Four a year, please: the nut that holds a propeller on the drone's two anticlockwise motors (seen from above).

The propeller's hub is 17 mm in diameter, and its top face is your datum. Through it stands an M6 × 1 right-hand stud, 6.5 mm proud. Flats below drive the hub, so the nut only clamps. The propeller pulls up with 17.6 N at full throttle and turns at up to 7,780 rpm, with quick changes of speed.

The crew takes propellers off for every journey, with nothing but a 2.4 mm steel bar. The other two motors have left-hand studs and black nuts, and nobody should mix them up. It sits in plain view on a show aircraft, in the rain.

A round part in small numbers is turned from bar. Aluminium 6061-T6 keeps the spinning mass low and doesn't rust. It is polished bright, so it can't be taken for a black left-hand nut.

The base is 17 mm across, flush with the hub, and the outside closes in a smooth ogive 13 mm high.

The thread is 9.5 mm deep, three pitches past the stud's tip, so the nut clamps the hub before the stud can bottom. The 5 mm hole goes on to 11 mm for the tap's lead, which leaves 1.2 mm of metal at the thinnest place, beside the hole's end. That end is flat: drill until the point is at 11 mm, then square the end at that depth with a 5 mm end mill. A common 118° drill sunk to 11 mm at its full width would run its point on to 12.5 mm and leave only 0.5 mm at the nut's tip.

A 2.5 mm cross hole sits 8.2 mm up. Its lower edge is at 6.95 mm, just above the stud, so the bar passes right through. When the motor speeds up anticlockwise, the nut lags and tightens.

CAD program (FreeCAD, mm):

```python
"""Silver cap."""

import math
import FreeCAD as App
import Part
from FreeCAD import Vector

STUD_D = 6
STUD_L = 6.5
CAP_D, CAP_H, CAP_FLANK, CAP_NOSE = 17, 13, 11, 5.5  # the last two are the radii of its ogive
CAP_THREAD = STUD_L + 3  # the tap goes three pitches past the stud's tip
CAP_DRILL, CAP_DRILL_DEPTH, TOMMY_D, TOMMY_Z = 5, CAP_THREAD + 1.5, 2.5, 8.2


def cap_profile():
    """Start of the flank, where it meets the nose, and the tip, as points on the XZ plane."""
    flank_r, nose_z = CAP_D / 2 - CAP_FLANK, CAP_H - CAP_NOSE
    flank_z = nose_z - math.sqrt((CAP_FLANK - CAP_NOSE) ** 2 - flank_r ** 2)
    k = CAP_FLANK / (CAP_FLANK - CAP_NOSE)
    return (Vector(CAP_D / 2, 0, flank_z),
            Vector(flank_r - flank_r * k, 0, flank_z + (nose_z - flank_z) * k),
            Vector(0, 0, CAP_H))


def radius_arc(p1, p2, radius):
    """Arc from p1 up to p2 that bulges away from the axis."""
    chord = p2 - p1
    sagitta = radius - math.sqrt(radius ** 2 - (chord.Length / 2) ** 2)
    outward = Vector(chord.z, 0, -chord.x) * (1 / chord.Length)
    return Part.Arc(p1, (p1 + p2) * 0.5 + outward * sagitta, p2).toShape()


start, meet, tip = cap_profile()
outline = Part.makePolygon([
    tip,
    Vector(0, 0, CAP_DRILL_DEPTH),
    Vector(CAP_DRILL / 2, 0, CAP_DRILL_DEPTH),
    Vector(CAP_DRILL / 2, 0, CAP_THREAD),
    Vector(STUD_D / 2, 0, CAP_THREAD),
    Vector(STUD_D / 2, 0, 0),
    Vector(CAP_D / 2, 0, 0),
    start,
])
profile = Part.Wire([radius_arc(start, meet, CAP_FLANK), radius_arc(meet, tip, CAP_NOSE)] + outline.Edges)
cap = Part.Face(profile).revolve(Vector(0, 0, 0), Vector(0, 0, 1), 360)

# for the bar that tightens it
tommy = Part.makeCylinder(TOMMY_D / 2, CAP_D, Vector(-CAP_D / 2, 0, TOMMY_Z), Vector(1, 0, 0))
cap = cap.cut(tommy)

result = cap
Part.show(result)
```
